- Job: ties together the tops of two posts in a robot's torso, locates the four upright plates round them, and carries three servos.
- Datum: centre of the top face; x sideways, y to the rear.
- Posts below, 20 x 40 mm, M5 end threads at (±72.2, ±10).
- Side plates, which carry the shoulder bearings: inner faces at x ±82.2, 4.76 mm thick, each with a slot 10.2 wide and 4.96 high at y 0.
- Front and rear frames: inner faces at y ±20, 3.04 mm thick, with slots of the same size at x ±60. All slots are centred 2.4 mm below the datum.
- Servo brackets stand on top, with M3 threads at (±47.7, ±7) and (±7, ±7).
- Each outer servo can react 4.5 N m about x.
- Dry indoor use; 500 a year.

The four uprights must agree with each other before any screw is tight, because the shoulder bearings sit on two of them. Tabs do that without a jig. The plate has one at each side and two each at front and rear, all 10 mm wide in 10.2 mm slots and flush with the outer faces. Their rounded corners lead them in. The body itself, 163.5 x 39 mm, stops 0.5 mm short of every upright, so only tabs locate.

Laser cutting gives tabs and holes in one set-up, so their positions agree. The sheet is 5052-H32, 4.76 mm, which fills the slots' height with 0.2 mm of play.

The hardest load is an outer servo at its peak, which twists the plate between bracket and post. With 4.5 N m, a 39 x 4.76 mm section sees about 3 × 4,500/(39 × 4.76²) = 15 MPa, so the plate stays flat under the servos. Screw holes are plain clearance holes, 5.5 and 3.4 mm.

The model, in build123d:

```python
"""Deck."""

from build123d import *

SHOULDER_X = 146
RIM_Z = 24
CLEAR = {2: 2.4, 2.5: 2.9, 3: 3.4, 4: 4.5, 5: 5.5}
FRAME_T = 3.04
PLATE_T = 4.76
LARGE = dict(nose=10, tail=35, wide=12.5, high=16, face=20, horn=20, circle=14, m=2.5, holes=[(x, y) for x in (-18, -30) for y in (-8.5, 8.5)])
SHAFT_END = 77
DOG_T = 5
CROSS_WEB = 2.5
CROSS_GAP = 0.4
HORN_SEAT = SHAFT_END + CROSS_WEB + 2 * CROSS_GAP + DOG_T
HOUSING_END = 59
CHASSIS_Z = RIM_Z + PLATE_T
POST = (20, 40)
POST_L = 643
SIDE_X = SHOULDER_X - HOUSING_END  # outer face of the side plates
POST_X, POST_Y = SIDE_X - PLATE_T - POST[0] / 2, POST[1] / 2
POST_TOP = CHASSIS_Z + POST_L
DECK_Z = POST_TOP + PLATE_T
SWING_X = SHOULDER_X - HORN_SEAT - LARGE["face"]  # middle of the swing servos
TAB_W = 10
TAB_X = 60
SERVO_FOOT_HOLES = [(-9, -7), (-9, 7)]
Z = Vector(0, 0, 1)


def facing(at, way):
    """A seat: its z points to where the screw comes from."""
    return Plane(at, z_dir=way).location


def up(z):
    return Pos(0, 0, z)


def paired(points):
    return [(side * x, v) for x, v in points for side in (1, -1)]


def spots(points, z=0.0, way=Z):
    return [facing((x, y, z), way) for x, y in points]


def drilled(seats, d, reach=8):
    """Holes through what lies within reach of each seat."""
    with Locations(*seats):
        Cylinder(d / 2, 2 * reach, mode=Mode.SUBTRACT)


REAR_Y = POST_Y + FRAME_T
POST_ENDS = paired([(POST_X, y) for y in (-POST_Y / 2, POST_Y / 2)])
SIDES = [Rot(0, 0, 0), Rot(0, 0, 180)]  # left, right
SWING_BRACKETS = [side * Pos(SWING_X + LARGE["high"], 0, DECK_Z) for side in SIDES]
NOD_BRACKETS = [side * Pos(LARGE["high"], 0, DECK_Z) for side in SIDES]


def flat(points, seats=(Location(),)):
    return [seat * Pos(x, y) for seat in seats for x, y in points]


with BuildPart() as deck:
    with BuildSketch():
        RectangleRounded(2 * POST_X + POST[0] - 1, POST[1] - 1, 3)
        RectangleRounded(2 * SIDE_X, TAB_W, 1)  # the tabs' round corners lead them in
        with Locations(*paired([(TAB_X, 0)])):
            RectangleRounded(TAB_W, 2 * REAR_Y, 1)
    extrude(amount=-PLATE_T)
    drilled(spots(POST_ENDS), CLEAR[5])
    drilled([up(-DECK_Z) * s for s in flat(SERVO_FOOT_HOLES, SWING_BRACKETS + NOD_BRACKETS)], CLEAR[3])

result = deck.part
```
